The base of a kiosk robot is open underneath, and the opening has to be closed against damp and insects before the base is bolted to its pedestal. It must open again with a hand tool.

Datum is the base's foot, which lies flat on the pedestal. Around the opening, Ø148, runs a recess of Ø173 whose floor is 6 mm above the foot. In it are four M4 threads on Ø161, at 45° to the base's sides. A foam ring lies on the recess floor and should end up 1 mm thick. Everything, fasteners included, must stay above the foot's plane.

Nothing rests on the closure. Quantity: 400 a year.

With 6 mm of depth for seal, closure and screw heads, thickness decides. The plate is 2 mm of S235: 1 mm of foam, 2 mm of steel and a 2.2 mm button head make 5.2 mm, so 0.8 mm stays free above the pedestal.

It carries nothing, so a plain disc of Ø172 is enough, with 0.5 mm of play all round in the recess. Laser cutting needs no tool at this number, and zinc plating protects it from damp.

The four holes on Ø161 are reamed to 6.5 mm for pressed steel bushes. Each bush has a 1 mm collar on the foam's side, which meets the recess floor and stops the squeeze there. Without such a stop, four screws would crush the foam beside them and bow the thin plate between.

CAD program (CadQuery, mm):

```python
"""Bottom plate. z = 0 is its face on the foam, 5 mm above the base's foot, and z points down, toward the pedestal."""

import cadquery as cq

BUSH = {3: 5, 4: 6.5}
BOTTOM_D = 172
BOTTOM_PCD, BOTTOM_COUNT, BOTTOM_SCREW, BOTTOM_START = 161, 4, 4, 45
BOTTOM_THICK = 2

result = (
    cq.Workplane("XY")
    .circle(BOTTOM_D / 2)
    .extrude(BOTTOM_THICK)
    .faces(">Z")
    .workplane(origin=(0, 0, BOTTOM_THICK))
    .polarArray(BOTTOM_PCD / 2, BOTTOM_START, 360, BOTTOM_COUNT)
    .hole(BUSH[BOTTOM_SCREW])
)
```
